The head of a small robot turns on a servo's round plastic horn, whose flange, 18 mm across and 2 mm thick, lies flat against the underside of the head's floor. Four small screws, 2.2 mm thick in 2.4 mm holes through the floor, hold it there and carry all the load; what is missing is a piece that puts the horn on the pan axis while pupils drive those screws. The floor has two 3.4 mm clearance holes for M3 for it, 13.5 mm before and behind the axis. Leads hang down from 20 mm out. A fixed screw head on the body lies 7.6 mm below the floor, under the path of those two holes. 1,500 a year.

The piece only has to locate, so a flat ring is enough. I laser-cut it from 3 mm birch plywood. The bore is 18.25 mm: the horn drops in by hand and can be at most an eighth of a millimetre off the ring's centre. The ring can shift too: an M3 screw has 0.2 mm to each side in the ring's holes and again in the floor's, so the horn can be 0.125 + 0.2 + 0.2 = 0.53 mm off the axis. The small screws have only 0.1 mm to each side in the floor. So the two M3 nuts stay loose until all four small screws are in: these centre the horn, the ring moves with it, and then the nuts are tightened. At 3 mm the ring is deeper than the 2 mm flange, so the flange sits wholly inside it.

Two 3.4 mm holes at 13.5 mm take M3 screws from below. The outside is 37 mm across, which covers the 5.6 mm screw heads and stays inside the 20 mm where the leads hang. That leaves 2.7 mm of wood between bore and hole, and 3.3 mm outside the hole.

Ring and screw head together reach 3 + 2.4 = 5.4 mm below the floor, so they pass 2.2 mm above the fixed screw head.

The part in build123d (millimetres):

```python
"""Horn disc."""

from build123d import *

PLY = 3  # birch plywood
PLAY = 0.25  # the bore is this much wider than the horn's flange
BOLT_HOLE = 3.4  # clearance for M3
DISC_D, DISC_BOLT_Y = 37, 13.5
HORN_D = 18


def holes(places, d):
    with places:
        Circle(d / 2, mode=Mode.SUBTRACT)


with BuildPart() as disc:
    with BuildSketch():
        Circle(DISC_D / 2)
        Circle((HORN_D + PLAY) / 2, mode=Mode.SUBTRACT)  # centres the horn under the floor
        holes(GridLocations(0, 2 * DISC_BOLT_Y, 1, 2), BOLT_HOLE)
    extrude(amount=PLY)

result = disc.part
```
